Users unscrew this closure by hand to fill a chiller's vented tank with water or glycol at -10 to 70 °C. It fits a neck with a 45 mm outside thread of 4 mm pitch, 19 mm long, whose rim stands 21.25 mm above a sloping fascia, and it seals on a rubber disc 45.6 mm across and 2 mm thick, squeezed by 0.25 mm. A ring magnet of 59 x 53 x 4 mm has to travel with it and work a reed switch under the fascia, 39 mm from the axis, which turns off a UV lamp when the closure is away. A grommet, 56.4 mm across, rises 1.5 mm from the fascia round the neck, and a display begins 57 mm from the axis. Tightening takes up to 1.5 N m, and 2,000 are wanted each year.

The magnet sets the diameter: 59 mm plus a 2.5 mm wall on each side makes 64 mm. At that size a hand needs 1.5 N m / 0.032 m = 47 N at the rim. Being a ring, the magnet works the switch at whatever angle the thread stops.

Polypropylene stands water and glycol, and it is elastic enough to snap. The magnet is pushed past a bead that is 0.35 mm smaller in radius, a stretch of 1.2 %, and needs no glue.

Solid plastic between thread and rim would be 9.5 mm thick and would sink as it cooled. I split it into a threaded inner skirt about 3 mm thick and an outer skirt, with the magnet in the gap between them.

The ceiling lies 20 mm above the lower edge. With the disc squeezed, that edge stops 3 mm above the fascia and clears the grommet by 1.5 mm. A raised sign on top, 0.3 mm high, shows a vessel, its level and an arrow.

CAD program (build123d, mm):

```python
"""Cap. z = 0 is its lower edge, 3 mm above the fascia when closed; z points away from the fascia."""

from build123d import *

CUT = Mode.SUBTRACT
CAP_D = 64
CAP_H = 22.5
CAP_WALL = 2.5
CAP_MAGNET = (59, 53, 4)
CAP_BEAD = 1
NECK_D = 45


def turned(*profile, mode=Mode.ADD):
    """A profile of (radius, z), revolved about z."""
    revolve(Face(Wire.make_polygon([(r, 0, z) for r, z in profile])), Axis.Z, mode=mode)


ceiling, r, ring, back = CAP_H - CAP_WALL, CAP_D / 2, CAP_MAGNET[0] / 2, CAP_BEAD + CAP_MAGNET[2]
with BuildPart() as cap:
    turned((r, 0), (r - 0.4, CAP_H - 3.5), (r - 4, CAP_H), (0, CAP_H), (0, ceiling), (NECK_D / 2, ceiling), (NECK_D / 2, 2.5), (NECK_D / 2 + 3.1, 2.5),
           (NECK_D / 2 + 3.4, ceiling), (r - 4.2, ceiling), (r - 3.2, CAP_H - 4),
           (ring - 0.5, back), (ring, back), (ring + 0.04, CAP_BEAD), (ring - 0.35, CAP_BEAD - 0.05), (ring + 0.1, 0))  # a bead keeps the magnet in
    with BuildSketch(Plane.XY.offset(CAP_H)):  # moulded relief: a vessel, its level and an arrow
        with Locations((0, 1)):
            Rectangle(25, 25)
        for y, h in ((7.5, 13), (-5.25, 10.5)):
            with Locations((0, y)):
                Rectangle(23, h, mode=CUT)
        Polygon((0, 4), (2.5, 8), (0.6, 8), (0.6, 13), (-0.6, 13), (-0.6, 8), (-2.5, 8), align=None)
    extrude(amount=0.3)

result = cap.part
```
